This plate is the stiff part of a running robot's foot: two ankle posts stand on it, and a foam cushion and rubber sole are bonded beneath. Datum: the ankle centre, x forward.
- Top face 30 mm below the ankle; ground 70 mm below. Leave at least 28 mm for cushion and sole.
- Posts, both 22 mm wide: the front one from x = 13.5 to 52, with M6 threads at 32 and 46 and a 6 mm dowel at 20; the rear one from −57 to 13, with threads at −34 and −50 and dowels at 6 and −20. Threads are 12 mm deep.
- Bear on the ground from at least 100 mm behind the ankle to 120 mm ahead, within 290 × 110 mm.
- Landing: 2200 N, at worst all of it on the toe's tip.
- It is the leg's fastest-moving end, so keep it light. Four a year.

I choose a foot 255 mm long, from 115 behind the ankle to 140 ahead, 90 mm wide at the toe and 82 at the heel. The corners are rounded so that they don't catch in turf.

The worst bending comes with all the force at the toe's tip. At the front pockets' rear edge, 85 mm back from there, 2200 N makes 187 N·m.

The plate is 10 mm of 7075, milled. Four pockets from below leave a 3 mm floor, with a solid rib down the middle under the posts and another along each edge. The section there has about 850 mm³, so the stress is about 220 MPa. The pockets stay clear of both posts, where the plate keeps its full thickness.

The screw heads are sunk 4 mm from below, leaving 6 mm under them, so an M6×16 has 10 mm of thread. The three dowel holes are reamed together with the posts. A black coat finishes it.

The model, in build123d:

```python
"""Foot plate."""

from build123d import *

FRONT = (1, 0, 0)
OUT = (0, 1, 0)
DOWN = (0, 0, -1)
CLEAR = {3: 3.4, 4: 4.5, 5: 5.5, 6: 6.6, 8: 9, 10: 11}
COUNTERBORE = {3: 6.5, 4: 8, 5: 9.5, 6: 11}
HEEL = -115
TOE = 140
FOOT_WIDTH = 90
FOOT_TOP = -30
FOOT_PLATE = 10
TOE_POST_SCREWS = (32, 46)
HEEL_POST_SCREWS = (-34, -50)
TOE_POST_DOWEL = 20
TONGUE_DOWEL = 6
HEEL_POST_DOWEL = -20
POCKET_FLOOR = 3


def mouth(at, out, x=None):
    """A place on a face, with z pointing out of the material."""
    return Location(Plane(at, x_dir=x or (OUT if abs(out[0]) > 0.9 else FRONT), z_dir=out))


def raised(mouths, height):
    return [m * Pos(0, 0, height) for m in mouths]


def outline(*corners):
    """A flat outline, from corners (x, y) or (x, y, radius), anticlockwise."""
    with BuildSketch() as shape:
        Polygon(*[c[:2] for c in corners], align=None)
        for x, y, *radius in corners:
            if radius:
                fillet(shape.vertices().sort_by_distance((x, y))[0], radius[0])
    return shape.sketch


def drill(mouths, diameter, depth):
    with Locations(*mouths):
        Cylinder(diameter / 2, depth, align=(Align.CENTER, Align.CENTER, Align.MAX), mode=Mode.SUBTRACT)


def counterbore(mouths, size, sunk, depth):
    drill(mouths, CLEAR[size], depth)
    drill(mouths, COUNTERBORE[size], sunk)


def post_holes(*stations):
    return [mouth((x, 0, FOOT_TOP), DOWN) for x in stations]


def foot_outline(inset=0):
    half, heel, toe = FOOT_WIDTH / 2 - inset, HEEL + inset, TOE - inset
    return outline((heel, 4 - half, 22 - inset), (toe, -half, 26 - inset), (toe, half, 26 - inset), (heel, half - 4, 22 - inset))


under = FOOT_TOP - FOOT_PLATE
with BuildPart() as plate:
    extrude(Plane.XY.offset(under) * foot_outline(), FOOT_PLATE)
    with BuildSketch(Plane.XY.offset(under)):  # pockets
        with Locations(((HEEL + TOE) / 2, 0)), GridLocations(152, 48, 2, 2):
            RectangleRounded(68, 22, 7)
    extrude(amount=FOOT_PLATE - POCKET_FLOOR, mode=Mode.SUBTRACT)
    counterbore([mouth((x, 0, under), DOWN) for x in TOE_POST_SCREWS + HEEL_POST_SCREWS], 6, 4, FOOT_PLATE)
    drill(raised(post_holes(TOE_POST_DOWEL, TONGUE_DOWEL, HEEL_POST_DOWEL), FOOT_PLATE), 6, FOOT_PLATE)

result = plate.part
```
